When a waffle iron's lower baking plate, about 5 kg, is set down on its heater housing, something must guide it to within a millimetre or so, until its screws take over. Four of these guides stand on the housing's flat top ledge of stainless sheet, one at each corner. From the housing's centre, the plate's square skirt reaches 109.5 mm on every side, with 10 mm corner radii and 2° of draft. The ledge is flat out to 112.5 mm. The plate's flange passes 13.5 mm above the ledge, with a 3 mm fillet below it. The guides stay in view, and get hot, greasy and wet. That makes 6,000 a year.

A bent strip is enough to steer the plate, so this is 1.21 mm stainless 304, laser cut, folded once on the brake and tumbled. It is tacked to the ledge by TIG and polished, since it shows.

Each leg is 33 mm long, which catches the skirt on both sides of its corner and keeps the plate from turning. With the outside faces 112 mm from the centre, the guide stands on the ledge's flat and leaves about 1 mm to the skirt. The plate drops in without jamming. The bend's 6 mm outside radius is tighter than the skirt's corner, so the iron touches only the straight legs.

A height of 7 mm leaves 6.5 mm below the flange, clear of its fillet.

The part in CadQuery (millimetres):

```python
"""Corner. Its outside faces lie on x = 0 and y = 0, and it stands on the ledge at z = 0; the housing's centre is at x = y = 112."""

import cadquery as cq

SHEET = 1.21
CORNER_L = 33
CORNER_H = 7
CORNER_R = 6


corner = (
    cq.Workplane("XY")
    .moveTo(0, CORNER_L)
    .lineTo(0, CORNER_R)
    .tangentArcPoint((CORNER_R, 0), relative=False)
    .lineTo(CORNER_L, 0)
    .lineTo(CORNER_L, SHEET)
    .lineTo(CORNER_R, SHEET)
    .tangentArcPoint((SHEET, CORNER_R), relative=False)
    .lineTo(SHEET, CORNER_L)
    .close()
    .extrude(CORNER_H)
)

result = corner
```
